Inside a drone's rear wing, the thin plastic skins need a support that keeps them apart and stops them buckling between y 1,756, where a rib's face stands, and y 1,930, where a Ø20 spar tube ends (mm from the wing's centreline datum). The support runs along the front of that tube, whose axis drifts aft from x 74.6 to 79.1 over this length, and is bonded to it and to both skins, whose insides are about 26.9 apart at the rib and 25.0 at the outer end. Each skin strip that it holds is about 50 wide and pulls with 3 kPa at most; 80 are needed a year.

The load is tiny: 3 kPa on a 50 mm strip is 0.15 N per millimetre of length. What counts is that the web is light, stands upright and gives the glue an edge. I take 2 mm birch plywood, laser cut.

The web is 171 mm long and starts 1 mm from the rib. It ends just before the tube does, because beyond that step the spar is thinner and a straight web would stand off it. Its middle plane lies 11.1 mm ahead of the tube's axis: the tube's radius, 0.1 mm of glue and half the web.

Top and bottom edges follow the two skins. Five rounded windows, 26 mm long, take out most of the middle. They leave rims of about 4 mm for the bonds and posts of 8 mm. A post carries 0.15 × 34 = 5 N on 16 mm², or 0.3 MPa.

CAD program (CadQuery, mm):

```python
"""Rear shear web E. Here x runs outboard along the web from its middle, which lies at y 1842.5 in the wing; y runs forward through its thickness, and z up from the wing's chord plane."""

import math
import cadquery as cq

BOND = 0.1  # adhesive line between cut faces
SKIN_BOND = 0.16
SKIN = 1.5
TRAIL = 0.6  # half the trailing edge
ROWS = (  # station, leading edge, trailing edge, % of the chord above and below it
    (80, -385, 380, 11, 4.6), (165, -282, 356, 12, 5), (240, -200, 336, 12.5, 5.2), (320, -138, 314, 12, 5.4), (420, -96, 289, 11.2, 5.5),
    (550, -62, 260, 10.2, 5.5), (720, -39, 234, 9.6, 5.5), (900, -29, 224, 9.5, 5.5), (1100, -17, 224, 9.5, 5.5), (1600, 13, 224, 9.5, 5.5),
    (2100, 43, 224, 9.5, 5.5), (2360, 59, 224, 9.5, 5.5), (2440, 76, 231, 9.5, 5.5), (2500, 112, 240, 8.5, 5), (2535, 168, 247, 6, 4), (2550, 228, 251, 1, 1))
ROUNDS = (0.8, 0.28)  # share of the chord over which the upper and the lower side are curved
SPAR_X, SPAR_SWEEP = 28, 0.0265  # x at station 0, and its drift for each mm of span
SPAR_DIAMETER = 20  # mid tube
FIRST, LAST = 1757, 1928  # from station to station
RIB_RIM = 4
SHEAR_WEB, WEB_PITCH = 2, 34  # thickness; pitch of its windows


def through(rows, at):
    """The values at a station, on a smooth curve through the rows that never overshoots them."""
    k = max(0, min(len(rows) - 2, sum(row[0] <= at for row in rows) - 1))
    step = rows[k + 1][0] - rows[k][0]
    t, values = (at - rows[k][0]) / step, []
    for i in range(1, len(rows[0])):
        spans = [(rows[j + 1][0] - rows[j][0], rows[j + 1][i] - rows[j][i]) for j in (max(k - 1, 0), k, min(k + 1, len(rows) - 2))]
        p, q = (3 * (g + h) / ((2 * h + g) * g / a + (h + 2 * g) * h / b) if a * b > 0 else 0 for (g, a), (h, b) in zip(spans, spans[1:]))
        values.append((1 + 2 * t) * (1 - t) ** 2 * rows[k][i] + t * t * (3 - 2 * t) * rows[k + 1][i] + step * t * (1 - t) * ((1 - t) * p - t * q))
    return values


def spaced(a, b, count):
    return [a + (b - a) * k / count for k in range(count + 1)]


def camber(share, rounded):
    """The aerofoil's side: an elliptic nose that runs out into a straight line to the trailing edge."""
    return (1 - share) * math.sqrt(1 - max(0, 1 - share / rounded) ** 2)


CRESTS = [max(camber(share, rounded) for share in spaced(0, 1, 200)) for rounded in ROUNDS]


def foil_z(face, x, station, depth):
    """z of the surface that lies depth under the upper (face 1) or lower (face -1) side."""
    side = 0 if face > 0 else 1

    def height(a, b):
        lead, trail, *percent = through(ROWS, b)
        share = max((a - lead) / (trail - lead), 0)
        return (trail - lead) * percent[side] / 100 * camber(share, ROUNDS[side]) / CRESTS[side] + TRAIL * share

    a, b, drop = x, station, 0
    for _ in range(5):
        p, q = (height(a + 0.1, b) - height(a - 0.1, b)) / 0.2, (height(a, b + 0.1) - height(a, b - 0.1)) / 0.2
        drop = depth / math.hypot(1, p, q)
        a, b = x - p * drop, station - q * drop
    return face * (height(a, b) - drop)


def shear_web_line():
    """The place of the shear web, whose x runs along it, and its length."""
    beside = -(SPAR_DIAMETER / 2 + BOND + SHEAR_WEB / 2) * math.hypot(1, SPAR_SWEEP)
    a, b = (cq.Vector(SPAR_X + SPAR_SWEEP * station + beside, station, 0) for station in (FIRST, LAST))
    return cq.Plane(origin=(a + b) * 0.5, xDir=b - a, normal=(0, 0, 1)), math.floor((b - a).Length)


place, length = shear_web_line()


def room(x):
    """The web's lowest and highest z between the skins."""
    sides = [place.toWorldCoords((x, way * 0.7 * SHEAR_WEB / 2, 0)) for way in (-1, 1)]
    low = max(foil_z(-1, p.x, p.y, SKIN + SKIN_BOND) for p in sides)
    high = min(foil_z(1, p.x, p.y, SKIN + SKIN_BOND) for p in sides)
    return low, high


xs = [-length / 2 + length * t ** 1.5 for t in spaced(0, 1, 10)]
bottom, top = ([(x, room(x)[k]) for x in xs] for k in (0, 1))

web = (
    cq.Workplane("XZ")
    .moveTo(*top[0])
    .spline(top[1:], includeCurrent=True)
    .lineTo(*bottom[-1])
    .spline(bottom[-2::-1], includeCurrent=True)
    .close()
    .extrude(SHEAR_WEB / 2, both=True)
)

# windows
count = round(length / WEB_PITCH)
wide = math.floor(length / count) - 2 * RIB_RIM
for x in spaced(-length / 2, length / 2, 2 * count)[1::2]:
    low, high = room(x)
    tall = math.floor(high - low) - 2 * RIB_RIM
    window = (
        cq.Workplane("XZ", origin=(x, 0, (low + high) / 2))
        .box(wide, tall, 2 * SHEAR_WEB)
        .edges("|Y")
        .fillet(0.4 * min(wide, tall))
    )
    web = web.cut(window)

result = web
```
